Our column and boom welding manipulator has eight vee rollers, each on an axle that is fixed at one end only. The axle's spigot, 40 mm in diameter, sits in a bore in the carriage plate and ends 1 mm short of the plate's far face. It has an M12 thread there, 30 mm deep, on the spigot's own axis.

We need the part on that face through which the axle's collar is pulled against its seat. A fitter must be able to release it and turn the axle, because the spigot is 1.5 mm eccentric to the roller. For the same reason the load tries to turn it: at worst about 14 kN x 1.5 mm = 21 N·m. The collar holds this by friction, at a mean radius of about 22 mm. Expect flux dust. We build 30 machines a year, so 240 pieces.

A plain disc does this job: it bridges the bore, and an M12 bolt through its middle pulls on the spigot. It is laser cut from 5 mm S235 and zinc plated.

- **Diameter 50 mm.** It bears on a ring 5 mm wide all round the 40 mm bore. As the spigot ends 1 mm lower, the bolt's pull goes into the plate and the collar.
- **Thickness 5 mm.** With friction of 0.15, holding 21 N·m takes 21 / (0.15 x 0.022) = 6.4 kN. I estimate that the disc folds into the bore at 2π x 235 x 5²/4 x 13.25/11 = 11 kN. At 3 mm it would fold at 4 kN.
- **Tightening.** An M12 bolt can pull harder than 11 kN, so it needs a set torque, still to be tested.
- **Hole 13.5 mm**, clearance for M12.

CAD program (CadQuery, mm):

```python
"""Axle washer."""

import cadquery as cq

CLEAR = {4: 4.5, 5: 5.5, 6: 6.6, 8: 9, 10: 11, 12: 13.5, 16: 17.5}
RETAINER_T = 5


def make_ring(bore, d, high):
    """Washers, spacers and, with no bore, pins."""
    ring = cq.Workplane("XY").circle(d / 2)
    if bore:
        ring = ring.circle(bore / 2)
    return ring.extrude(high)


result = make_ring(CLEAR[12], 50, RETAINER_T)
```
